Design one blade of a two-blade drone propeller that turns anticlockwise seen from above. Datum: the fold pivot, 36 mm from the rotor's axis; x runs outward.

The root carries a bronze bush, 16 mm outside and 10 mm long. It sits in a 13.2 mm gap with a 0.5 mm washer, 30 mm across, on each face and a wave washer that needs 0.8 mm. The hub's middle is 34 mm wide and begins 21.5 mm inboard of the pivot, and the blade must fold 94 degrees either way.

Neighbouring rotor axes are 900 mm apart with equal propellers. Each blade lifts 55 N at 3,000 r/min in hover, and 104 N at 4,100 r/min at most. The hub accepts 4 kN of pull per blade. Sun, rain and damp heat. 300 a year, all alike in mass.

Three hundred alike each year, with a twisted aerofoil, justify a mould. Glass-filled PA6 is stiff and tough enough, and light enough to hold the pull to an estimated 3.8 kN.

The tip lies 398 mm from the pivot, which leaves 31 mm between neighbouring discs. The chord peaks near 85 mm and falls to 27. The pitch drops from about 18 degrees inboard to 5 at the tip, since the outer blade moves faster.

The root is an eye 41 mm across and 11.4 mm thick, which clears the hub by 1 mm. So thick a root would sink as it cools, so 2.4 mm grooves core it from above. They follow the pull: one wraps the bush, three start beyond it, and all run out gently. The underside, which lift stretches, stays whole. Through the hole about 246 mm² remains, a mean of 15 MPa; the hole's edge sees perhaps 48, to be tested.

The gate is on a flat at the eye's inner end.

CAD program (FreeCAD, mm):

```python
"""Blade CCW. hand 1 turns anticlockwise seen from above, -1 is its mirror image. The blades of a rotor are paired by their moments."""

import math
import FreeCAD as App
import Part
from FreeCAD import Vector


def tan(degrees):
    return math.tan(math.radians(degrees))


DRAFT = 1  # degrees, on the grooves and the gate's flat
BLADE_EYE_D, BLADE_EYE_T, BLADE_LAND = 41, 11.4, 0.8  # 3.8 kN of pull at full thrust gives 48 MPa at the hole and 44 in the neck, hover 27 and 26
GATE_FLAT = 0.4  # on the eye's inner end, where the gate is cut off
BLADE_BUSH = (12.05, 16, 10)
BLADE_ROWS = [(-19.5, 6, -6, 0, 0, 4), (-16, 12.5, -12.5, 0, 0, 7), (-8, 18.5, -18.5, 0, 0, 9.2), (3, 20, -20, 0, 0, 10), (15, 20, -20, 0, 0, 10),
              (28, 20, -23, 1.5, -1.5, 8.6), (44, 20.5, -33, 4, -7, 7), (65, 21.5, -51, 6, -17, 6.2), (91, 23, -58, 6, -21, 5.8), (138, 22, -54, 5, -14, 5),
              (213, 19, -45, 4.5, -7, 4), (303, 15, -36, 4.5, -2, 3), (373, 10, -28, 3.5, -0.5, 2.2), (398, 5, -22, 3, 0.5, 1.6)]
CHORD_MARKS = (0.0, 0.04, 0.13, 0.28, 0.5, 0.72, 0.9, 1.0)
CORE_W, CORE_FLOOR_Z, CORE_STRAP_R, CORE_STARTS, CORE_RUN_R = 2.4, -1.6, 14, [(8.5, -7.5), (12, 0), (8.5, 7.5)], 220


def outline(points):
    """A face through these corners."""
    return Part.Face(Part.makePolygon([*points, points[0]]))


def between(rows, x):
    """The row at x, on curves that pass through the given rows and never overshoot them."""
    rates = [[(v - u) / (b[0] - a[0]) for u, v in zip(a, b)] for a, b in zip(rows, rows[1:])]
    slopes = [rates[0], *([2 * p * q / (p + q) if p * q > 0 else 0 for p, q in zip(a, b)] for a, b in zip(rates, rates[1:])), rates[-1]]
    k = min(max(sum(row[0] <= x for row in rows) - 1, 0), len(rows) - 2)
    h = rows[k + 1][0] - rows[k][0]
    t = (x - rows[k][0]) / h
    return [(1 + 2 * t) * (1 - t) ** 2 * a + t * (1 - t) ** 2 * h * p + t * t * (3 - 2 * t) * b + t * t * (t - 1) * h * q for a, b, p, q in zip(rows[k], rows[k + 1], slopes[k], slopes[k + 1])]


def blade_stations(count=24):
    """Sections that lie close at the root and wider toward the tip."""
    first, last = BLADE_ROWS[0][0], BLADE_ROWS[-1][0]
    return [between(BLADE_ROWS, first + (last - first) * (0.16 * t + 1.34 * t * t - 0.5 * t ** 3)) for t in (k / (count - 1) for k in range(count))]


def aerofoil_point(row, s, side, hand):
    """On the upper (1) or lower (-1) face or the mean line (0), a share s of the chord behind the leading edge."""
    x, lead_y, trail_y, lead_z, trail_z, thick = row
    wing = min(max((x - 15) / 45, 0), 1)  # the shank's lens turns into a cambered aerofoil
    nose = s ** (1 - 0.4 * wing)
    swell = (4 * nose * (1 - nose)) ** (0.6 + 0.3 * wing)
    camber = 0.16 * wing * (lead_y - trail_y) * s * (1 - s)
    return Vector(x, hand * (lead_y + (trail_y - lead_y) * s), lead_z + (trail_z - lead_z) * s + camber + side * (BLADE_LAND + (thick - BLADE_LAND) * swell) / 2)


def spline(points):
    curve = Part.BSplineCurve()
    curve.interpolate(Points=points, Parameters=list(CHORD_MARKS))
    return curve.toShape()


def aerofoil(row, hand):
    upper, lower = ([aerofoil_point(row, s, side, hand) for s in CHORD_MARKS] for side in (1, -1))
    return Part.Wire([spline(upper), Part.makeLine(upper[-1], lower[-1]), spline(lower), Part.makeLine(lower[0], upper[0])])


def core_section(x, y, half=False):
    """A groove seen along the pull."""
    r, mouth = CORE_W / 2, CORE_W / 2 + BLADE_EYE_T * tan(DRAFT)
    floor_r = r / math.cos(math.radians(DRAFT))  # the round floor runs tangent into the drafted sides

    def floor(degrees):
        a = math.radians(degrees)
        return Vector(x, y + floor_r * math.cos(a), CORE_FLOOR_Z + floor_r + floor_r * math.sin(a))

    first, last = -90 if half else DRAFT - 180, -DRAFT
    start, end = floor(first), floor(last)
    top = end.z + BLADE_EYE_T
    arc = Part.Arc(start, floor((first + last) / 2), end).toShape()
    sides = Part.makePolygon([end, Vector(x, y + mouth, top), Vector(x, y if half else y - mouth, top), start])
    return Part.Face(Part.Wire([arc, *sides.Edges]))


def blade_cores():
    strap = core_section(0, CORE_STRAP_R).revolve(Vector(0, 0, 0), Vector(0, 0, 1), 180)
    cores = []
    for x, y in CORE_STARTS:
        cores.append(core_section(x, y, half=True).revolve(Vector(x, y, 0), Vector(0, 0, 1), 180))
    for x, y in [*CORE_STARTS, (0, -CORE_STRAP_R), (0, CORE_STRAP_R)]:
        cores.append(core_section(x, y).revolve(Vector(x, y, CORE_FLOOR_Z + CORE_RUN_R), Vector(0, -1, 0), 18))
    return strap.multiFuse(cores)


hand = 1

blade = Part.makeLoft([aerofoil(row, hand) for row in blade_stations()], True, False, False, 8)

# the seam of the eye lies where the gate's flat is cut
rows = [(-BLADE_EYE_T / 2, 0), (-BLADE_EYE_T / 2, BLADE_EYE_D - 0.4), (0, BLADE_EYE_D), (BLADE_EYE_T / 2, BLADE_EYE_D - 0.4), (BLADE_EYE_T / 2, 0)]
eye = outline([Vector(-d / 2, 0, at) for at, d in rows]).revolve(Vector(0, 0, 0), Vector(0, 0, 1), 360)
blade = blade.fuse(eye)

flat, lean = GATE_FLAT - BLADE_EYE_D / 2, BLADE_EYE_T * tan(DRAFT)
corners = [(flat, 0), (flat + lean, BLADE_EYE_T), (-BLADE_EYE_D, 0), (flat + lean, -BLADE_EYE_T)]
gate = outline([Vector(x, -BLADE_EYE_D / 2, z) for x, z in corners]).extrude(Vector(0, BLADE_EYE_D, 0))
blade = blade.cut(gate)

blade = blade.cut(Part.makeCylinder((BLADE_BUSH[1] + 0.15) / 2, 2 * BLADE_EYE_T, Vector(0, 0, -BLADE_EYE_T)))
blade = blade.cut(blade_cores())

result = blade
Part.show(result)
```
